A spray nozzle hangs from each arm of a drone on a soft rubber coupling. This part fastens the coupling's upper end under the motor clamp, so that the rubber can be changed without glue.

Datum: the hose's axis at the clamp's flat foot; x along the arm, z up. The foot covers x −55 to 45 and y ±20, and a 4 mm slit along x divides it. It has M3 threads at x ±31, y ±15, and a round recess 31 mm wide and 2.1 mm deep. The coupling's lip, 30 mm across and 2.4 mm thick, goes into the recess. Below the lip the rubber has a neck 24.9 mm across and 3 mm long, then widens to 48 mm.

The nozzle pulls with about 10 N in a landing and bends the coupling with up to 1 N m when knocked. Chemicals drip over it. 1,600 a year.

The rubber lip is 2.4 mm thick in a recess of 2.1 mm, so a flat plate screwed over it squeezes it by 0.3 mm and holds it all round. That makes the part a simple laser-cut blank of 5052-H32, with no bend.

It is 3 mm thick, to fill the rubber's neck. The middle hole is 25 mm, just over the neck, so the plate overlaps the lip by 2.5 mm on every side. The lip is soft enough to be pushed through that hole when the coupling is fitted.

At 74 × 40 mm the plate is as wide as the clamp's foot and leaves 5 mm or more from each screw's centre to the edge. Except over the recess and the slit it lies flat on the foot, which backs it against a push from below. The 1 N m of a knock also pulls one side of the lip down, with about 36 N if it acts across the lip's 27.5 mm. Even midway between screws 62 mm apart, that puts only 25 MPa on the 15 mm of plate left beside the hole, against a yield strength of about 190 MPa, and bends it by less than 0.1 mm. The corners are rounded to 4 mm, the edges tumbled and the plate anodised.

CAD program (FreeCAD, mm):

```python
"""Nozzle plate. Here z = 0 is the arm's axis, 43 mm above the clamp's foot."""

import FreeCAD as App
import Part
from FreeCAD import Vector

CLEAR = {3: 3.4, 4: 4.5, 5: 5.5, 6: 6.6, 8: 8.4}

CLAMP_FOOT = -43
NOZZLE_PLATE = (74, 40, 3)
NOZZLE_SCREWS = [(x, y) for x in (-31, 31) for y in (-15, 15)]
COUPLING_Z = (-66, CLAMP_FOOT - NOZZLE_PLATE[2])
NECK_D = 25


def drill(d, x=0, y=0):
    return Part.makeCylinder(d / 2, NOZZLE_PLATE[2] + 2, Vector(x, y, COUPLING_Z[1] - 1))


def make_nozzle_plate():
    w, h, t = NOZZLE_PLATE
    plate = Part.makeBox(w, h, t, Vector(-w / 2, -h / 2, COUPLING_Z[1]))
    plate = plate.makeFillet(4, [e for e in plate.Edges if e.BoundBox.ZLength > t / 2])
    return plate.cut([drill(NECK_D)] + [drill(CLEAR[3], x, y) for x, y in NOZZLE_SCREWS])


result = make_nozzle_plate()
Part.show(result)
```
